A contrasting cap finishes the top of a toy's upper arm and hides the shoulder joint inside.

Datum: the shoulder's lift axis, on the arm's seam; x outboard, z up along the arm.

- The arm is open above z -0.9 and outboard of x -1.8. Its outside there is about 8 mm from the datum, and its hollow has a radius of 6.5 mm.
- Pivot bosses up to 6.6 mm across stand in the opening, reaching 4.2 mm to front and rear. Between them turns the shoulder's eye, 8.6 mm across and 4.4 mm thick. Its stud, 6 mm across, leaves inboard, at 13 to 43° above the level.
- In front, the arm fills a tongue 4.2 mm wide with a round top at z 2.1. At the rear, a screw on the lift axis must stay within reach of a screwdriver.
- The cap is fitted last, from above, and stays on for good.
- Load: pulling fingers only.
- Two for each toy, so 100,000 a year.

The cap goes on from above, so it is also drawn that way in the tool: an ABS dome of 7.8 mm radius, parted on its foot. A spherical hollow of 6.6 mm radius clears the joint and leaves 1.2 mm at the sides and 1.6 mm on top. Outboard, where the skirt joins the dome, a solid root would make the wall 2.7 mm thick, and it could sink on the visible face. A gate couldn't cure this: out of sight at the skirt's lower end, it would feed the thick place through 0.9 mm, which freezes long before. Three slots, 1 mm wide at the top, therefore run from below through the skirt and up to the dome's hollow. They leave four ribs, 1 mm thick at the top and 0.8 mm at the lower end, as all their flanks lean by 0.8°. Where a rib meets the dome, the thickness is then only 1.4 to 1.6 mm. The ribs keep about 9 mm² of cemented face, which at 5 MPa holds some 45 N. The first caps must be pulled to confirm that.

A notch 4.5 mm wide with a round top runs through front and rear. In front it fits round the arm's tongue with 0.15 mm of air. At the rear it leaves the screw free, so the screw can be tightened with the cap in place.

Outboard, a skirt 7 mm wide reaches about 2.75 mm below the foot into the arm's hollow. It is cemented there, out of sight, and its lower end tapers so that it finds its way in. Its two side faces, up to 7.7 mm high, would drag in the tool if they stood parallel to the draw. Each therefore leans in by 0.8° toward the lower end, which takes 0.1 mm off each side there. The inboard edge stops 0.2 to 0.25 mm short of the arm's edge, as both are drafted. An oval line, 0.3 mm deep, decorates the crown.

CAD program (CadQuery, mm):

```python
"""Shoulder cap."""

import math
import cadquery as cq

draft = 0.8
skin_draft = 1.5
play = 0.1
line_width, line_depth = 0.5, 0.3
arm_room = 6.5
cap_radius, cap_top, cap_edge, cap_foot, cap_notch = 7.8, 8.2, -1.7, -0.9, 4.5
cap_oval_x, cap_oval = 5.2, (1.6, 7.6)
cap_rib, cap_rib_top = 1, 4.2  # the thickness of the skirt's ribs at their top, and the height where they end in the dome's hollow


def sin(degrees):
    return math.sin(math.radians(degrees))


def cos(degrees):
    return math.cos(math.radians(degrees))


def tan(degrees):
    return math.tan(math.radians(degrees))


def polar(radius, degrees):
    return radius * cos(degrees), radius * sin(degrees)


def cap_dome(inset=0):
    centre = cap_top - cap_radius
    radius = cap_radius - inset
    root = centre - cap_foot - 0.15
    foot_radius = radius * cos(skin_draft) + (root + radius * sin(skin_draft)) * tan(skin_draft)
    return (
        cq.Workplane("XZ", origin=(0, 0, centre))
        .moveTo(0, -root)
        .lineTo(-foot_radius, -root)
        .lineTo(*polar(radius, 180 - skin_draft))
        .threePointArc(polar(radius, 135), (0, radius))
        .close()
        .revolve(360, (0, 0), (0, 1))
    )


def cap_hollow(radius):
    return (
        cq.Workplane("XZ")
        .moveTo(0, -4)
        .lineTo(-radius - 4 * tan(1), -4)
        .lineTo(-radius, 0)
        .threePointArc(polar(radius, 135), (0, radius))
        .close()
        .revolve(360, (0, 0), (0, 1))
    )


def cap_side():
    """All that lies outboard of the cap's drafted edge."""
    edge = cq.Plane(origin=(cap_edge, 0, 0), xDir=(0, 1, 0), normal=(cos(draft), 0, -sin(draft)))
    return cq.Workplane(edge).rect(30, 30).extrude(15)


def cap_skirt():
    """It is cemented inside the arm's band. Slots part it into four drafted ribs, so that the dome doesn't sink over its root."""
    inner = arm_room - play
    skirt = (
        cq.Workplane("XZ")
        .polyline([
            (-(inner - 1.2), cap_foot - 2.6),
            (-(inner - 0.3), cap_foot - 2.6),
            (-(inner - 0.05), cap_foot + 0.15),
            (-(inner + 0.6), cap_foot + 0.15),
            (-(inner + 0.3), 2.4),
            (-(inner - 1.3), 4.8),
        ])
        .close()
        .revolve(360, (0, 0), (0, 1))
    )
    low, high = (cap_rib / 2 + (z - cap_rib_top) * tan(draft) for z in (-4, 6))
    ribs = cq.Workplane("YZ")
    for k in (-3, -1, 1, 3):
        y = k * cap_rib
        ribs = ribs.union(
            cq.Workplane("YZ")
            .polyline([(y - low, -4), (y + low, -4), (y + high, 6), (y - high, 6)])
            .close()
            .extrude(8)
        )
    return skirt.intersect(ribs)


def cap_oval_cone(grow, s):
    bottom, top = 2, cap_top + 1
    low, high = ([size / 2 + grow + s * (z - 6) * tan(skin_draft) for size in cap_oval] for z in (bottom, top))
    return (
        cq.Workplane("XY", origin=(cap_oval_x, 0, bottom))
        .ellipse(*low)
        .workplane(offset=top - bottom)
        .ellipse(*high)
        .loft(ruled=True)
    )


def make_shoulder_cap():
    # the oval line on its crown
    oval_line = cap_oval_cone(line_width, 1).cut(cap_oval_cone(0, -1)).cut(cap_dome(line_depth))
    notch = cq.Workplane("XZ").center(0, -3).slot2D(6 + cap_notch, cap_notch, 90).extrude(9, both=True)
    return (
        cap_dome()
        .cut(oval_line)
        .cut(cap_hollow(arm_room + play))
        .intersect(cap_side())
        .cut(notch)
        .union(cap_skirt())
    )


result = make_shoulder_cap()
```
